A 12.7 mm steel ball of 8.4 g carries the front of a desk robot. Design what holds it under the circuit board.

Datum: the board's underside, on the ball's vertical axis; z down, x forward, y to the side. The ball's centre is at z = 6.9 and the floor at about z = 13.2; keep 2 mm off the floor. The board is 1.6 mm thick, with two 2.2 mm holes at y = ±6.75, and its front edge is at x = 8.9.

The ball rolls in every direction without lubricant, on desks and dusty floors. A hand pressing on the robot loads it with up to 21 N. The ball is fitted by thumb, must stay in when the robot falls from a 0.75 m desk, and can be taken out for cleaning. 3,000 a year.

Acetal slides dry on steel and springs back, so one moulding can be bearing and snap fit.

The ball runs on a ring between 5 and 6 mm in diameter in the 1.3 mm flange, its top 0.55 mm clear of the board. At 21 N the ring carries 21 / 8.5 mm² = 2.5 MPa.

Two curved fingers, front and rear, stand 10 mm high and are about 0.8 mm thick at the ball's middle, with 0.1 mm of play. Their lips close 0.45 mm a side over the ball. I estimate 50 N to snap it in or pull it out, equal to about 600 g on the ball; a drop test must confirm that.

The gaps between the fingers are 4 mm wide at the flange and pass the 3.5 mm heads of M2 screws. The screws go in first, since the ball then blocks the driver. A window in the flange under each lip lets the mould form the undercut and still open straight.

The part in CadQuery (millimetres):

```python
"""Caster cup. Flange with a ball seat, and two curved fingers whose lips close over the ball. A thumb snaps the ball in with about 50 N, and as much pulls it out."""

from math import radians, sqrt, tan
import cadquery as cq

SCREW_HOLE_D = 2.2
HEAD_D = 3.5
DRAFT = 0.6
CASTER_PITCH = 13.5
BALL_D, BALL_Z, BALL_PLAY = 12.7, 6.9, 0.1  # half-inch ball
CUP_H, FLANGE_T = 10, 1.3
CUP_D, CUP_TIP_D = 14.7, 14
CUP_EAR_D, EAR_BLEND_R, FINGER_R = 4.4, 4, 3.5
CUP_GAP = HEAD_D + 0.5  # at the flange, where it is narrowest: passes the screw heads
LIP_D, LIP_MOUTH_D = 11.8, 12.3  # the lips close 0.45 a side over the ball
LIP_WINDOW_D, LIP_WINDOW_W, SHUT_OFF = 10, 8.6, 3  # a window in the flange under each lip, and the lean of its flanks
SEAT_HOLE_D, ROOT_R = 5, 0.6
ROOM_R = BALL_D / 2 + BALL_PLAY
LIP_Z = BALL_Z + sqrt(ROOM_R**2 - (LIP_D / 2) ** 2)


def lip_band():
    """The band across the cup in which the two lips and their windows lie."""
    return cq.Workplane("XY").rect(2 * CUP_D, LIP_WINDOW_W).extrude(CUP_H, taper=SHUT_OFF)


def lip_windows():
    """The room under each lip, open through the flange."""
    return (
        cq.Workplane("XZ")
        .polyline([
            (LIP_D / 2, LIP_Z),
            (LIP_WINDOW_D / 2 + LIP_Z * tan(radians(SHUT_OFF)), LIP_Z),
            (LIP_WINDOW_D / 2, 0),
            (ROOM_R + BALL_Z * tan(radians(DRAFT)), 0),
            (ROOM_R, BALL_Z),
        ])
        .radiusArc((LIP_D / 2, LIP_Z), -ROOM_R)
        .close()
        .revolve(360, (0, 0), (0, 1))
        .intersect(lip_band())
    )


slope = tan(radians(DRAFT))
lean, flare = BALL_Z * slope, 2 * (CUP_H - FLANGE_T) * slope
foot, mouth = ROOM_R - (BALL_Z - FLANGE_T) * slope, ROOM_R + (CUP_H - BALL_Z) * slope
lips = (
    cq.Workplane("XZ")
    .polyline([
        (ROOM_R, BALL_Z),
        (CUP_TIP_D / 2 - lean, BALL_Z),
        (CUP_TIP_D / 2 - lean, CUP_H),
        (LIP_MOUTH_D / 2, CUP_H),
        (LIP_D / 2, LIP_Z),
    ])
    .radiusArc((ROOM_R, BALL_Z), ROOM_R)
    .close()
    .revolve(360, (0, 0), (0, 1))
    .intersect(lip_band())
)
cup = (
    cq.Workplane("XZ")
    .polyline([
        (CUP_TIP_D / 2, CUP_H),
        (mouth, CUP_H),
        (foot, FLANGE_T),
        (0, FLANGE_T),
        (0, 0),
        (CUP_D / 2, 0),
        (CUP_D / 2 - lean, BALL_Z),
    ])
    .tangentArcPoint((CUP_TIP_D / 2, CUP_H), relative=False)
    .close()
    .revolve(360, (0, 0), (0, 1))
    .edges(cq.selectors.RadiusNthSelector(0))
    .fillet(ROOT_R)
    .union(lips)
)

# The gaps between the fingers let the screws and the driver down to the ears.
half = [(CUP_GAP / 2, FLANGE_T), (CUP_GAP / 2 + flare, CUP_H), (CUP_D, CUP_H), (CUP_D, CUP_H + FLANGE_T)]
gap = (
    cq.Workplane("XZ")
    .polyline(half + [(-x, z) for x, z in half[::-1]])
    .close()
    .extrude(CUP_D, both=True)
    .edges("|Y")
    .edges(cq.selectors.BoxSelector((-CUP_GAP, -1, CUP_H - 0.1), (CUP_GAP, 1, CUP_H + 0.1)))
    .fillet(FINGER_R)
)

flange = (
    cq.Workplane("XY")
    .slot2D(CASTER_PITCH + CUP_EAR_D, CUP_EAR_D, 90)
    .extrude(FLANGE_T)
    .union(cq.Workplane("XY").circle(CUP_D / 2 - lean).extrude(FLANGE_T))
    .edges("|Z")
    .filter(lambda e: abs(e.Center().y) > 1)
    .fillet(EAR_BLEND_R)
)

ball = cq.Workplane("XY", origin=(0, 0, BALL_Z)).sphere(BALL_D / 2)
seat_hole = cq.Workplane("XY").circle(SEAT_HOLE_D / 2).extrude(FLANGE_T)
screw_holes = cq.Workplane("XY").rarray(1, CASTER_PITCH, 1, 2).circle(SCREW_HOLE_D / 2).extrude(FLANGE_T)

result = (
    cup.cut(gap)
    .union(flange)
    .cut(lip_windows())
    .cut(ball)
    .cut(seat_hole)
    .cut(screw_holes)
)
```
